Each end of a tug's drive unit needs a cover that keeps hands and dirt away from motors and chains. The front one also carries the magnetic guide head, which reads weak fields from a floor tape. One design should serve both ends; that makes 600 a year.

Heights are from the floor, the rest from the unit's swivel axis. The chassis is an upturned channel, 176 mm wide outside and 170 inside; it ends 145 mm out, with its top 129 high. It offers two M4 threads in the top, 30 mm to each side and 136 out. The chain guards reach 112 mm to each side, and the motor sprockets' turning hubs stand through them to 114. Each end of the unit has a guard on one side only; it runs 143 mm out and is open there, and its chain turns back at 127. The tyres begin 75 mm from the axle line. The guide head is 166 mm wide and 25 deep, and stands inside the cover with its underside 28 high. It has M4 threads 78 mm to each side, 35 high.

The unit turns 90° both ways, and the front casters sweep to within 198 mm of its axis.

The guide head decides the material: steel close to it would disturb the tape's field, so the cover is 2 mm aluminium 5052, which also folds well.

It is a U-shaped skirt, 240 mm wide, that reaches 170 mm from the axis. The head lies against the skirt, and its 25 mm reach 2 mm in between the chassis cheeks. Square corners would swing at 208 mm and strike a caster. Rolled to an inside radius of 35 mm, they swing at 194 and clear it by about 4.

The wings stop 82 mm from the axle line, 7 mm short of the tyres, and pass the chain guards with 6 mm to spare and the sprockets' hubs with 4. The skirt's lower edge is 28 mm above the floor, level with the head. A lip folded over the top lies on the chassis and takes the two M4 screws, which go in from above. Its fold is 164 mm wide, between the rolled corners. A lip no wider than that leaves the top corners open: beside the chain guard's end a finger passes a gap of about 20 mm and reaches the chain, 16 mm inside the guard. So the lip widens on both sides to the skirt's outer face, from 145 mm out on the guard's side, which is the left as one faces either end, and from 82 mm out on the other. Past the fold its front edge lies 4 mm behind the skirt's face. Its corners are rounded to 40 mm and swing at 189, so that they pass the bumper's bearing blocks when the raised unit rocks. On the side without a guard a plain wing leaves its end open too, 30 mm wide between skirt and chassis cheek, so it is folded inward to 2 mm from the cheek. Above the skirt's lower edge that leaves slots of 6 mm at most. Both covers have the holes for the head, so they are the same part. They are laser-cut, folded with the lip last, and powder-coated.

CAD program (build123d, mm):

```python
"""Drive cover. Wraps one end of the chassis; the front one carries the guide head, so it is non-magnetic."""

from build123d import *

SIDES = (-1, 1)
CLEAR = {3: 3.4, 4: 4.5, 5: 5.5, 6: 6.6, 8: 9}  # clearance holes
CHASSIS_X, CHASSIS_Z, GUARD_END = 88, (27, 129), 143
COVER_GAP, COVER_LIP_R = 2, 40  # to the chassis cheek and the chain guard; the lip's corners pass the bumper's bearing blocks
COVER_T, COVER_X, COVER_Y, COVER_R, COVER_WING, COVER_SCREW = 2, 120, 170, 35, 82, (30, 136)
HEAD_SCREW_X = 78
HEAD_SCREW_Z = 7
FOOT = (Align.CENTER, Align.CENTER, Align.MIN)
CUT = Mode.SUBTRACT
Y = Vector(0, 1, 0)
Z = Vector(0, 0, 1)


def pegs(d, starts, way, length, mode=Mode.ADD):
    """Cylinders from each start along one way."""
    with Locations(*[Plane(origin=start, z_dir=way) for start in starts]):
        Cylinder(d / 2, length, align=FOOT, mode=mode)


def holes(d, starts, way, depth):
    """Holes from each start along one way."""
    pegs(d, starts, way, depth, CUT)


def strip(points, t, radii, plane):
    """The section of bent sheet: one face runs through the points, the metal lies to its left, and each corner has an inside radius."""
    points = [Vector(p) for p in points]
    ways = [(b - a).normalized() for a, b in zip(points, points[1:])]
    lefts = [Z.cross(w) for w in ways]
    mitres = [lefts[0], *[(a + b) / (1 + a.dot(b)) for a, b in zip(lefts, lefts[1:])], lefts[-1]]
    other = [p + m * t for p, m in zip(points, mitres)]
    radii = radii if isinstance(radii, tuple) else (radii,) * (len(points) - 2)
    with BuildSketch(plane) as s:
        Polygon(*[(p.X, p.Y) for p in points + other[::-1]], align=None)
        for k, r in enumerate(radii, 1):
            inside, outside = (other[k], points[k]) if ways[k - 1].cross(ways[k]).Z > 0 else (points[k], other[k])
            fillet(s.vertices().sort_by_distance(outside)[0], r + t)
            fillet(s.vertices().sort_by_distance(inside)[0], r)
    return s.sketch


HEAD_Z = 28

t, x, y, (z0, z1) = COVER_T, COVER_X, COVER_Y, CHASSIS_Z
with BuildPart() as p:
    # the wing on +x, where this end has no chain guard, is folded inward to the chassis cheek
    skirt = strip([(-x, -COVER_WING), (-x, -y), (x, -y), (x, -COVER_WING), (CHASSIS_X + COVER_GAP, -COVER_WING)], t, (COVER_R, COVER_R, t), Plane.XY.offset(z0 + 1))
    extrude(skirt, z1 - z0 - 6, dir=Z)
    lip = strip([(10 - COVER_SCREW[1], z1 + t), (-y, z1 + t), (-y, z1 - 10)], t, t, Plane.YZ)
    fold = x - t - COVER_R - 1
    extrude(lip, fold, both=True)
    with BuildSketch(Plane.XY.offset(z1)) as roof:  # the lip widens past its fold to shut the top corners; on -x it starts beyond the chain guard
        Polygon((-x, -COVER_WING), (-x, 2 * t - y), (x, 2 * t - y), (x, -COVER_WING), align=None)
        fillet(roof.vertices().group_by(Axis.Y)[0], COVER_LIP_R)
        guard, back = -GUARD_END - COVER_GAP, 10 - COVER_SCREW[1]
        Polygon((-x, -COVER_WING), (-x, guard), (-fold, guard), (-fold, back), (fold, back), (fold, -COVER_WING), align=None, mode=CUT)
    extrude(amount=t)
    holes(CLEAR[4], [(s * COVER_SCREW[0], -COVER_SCREW[1], z1) for s in SIDES], Z, t)
    holes(CLEAR[4], [(s * HEAD_SCREW_X, -y, HEAD_Z + HEAD_SCREW_Z) for s in SIDES], Y, t)

result = p.part
```
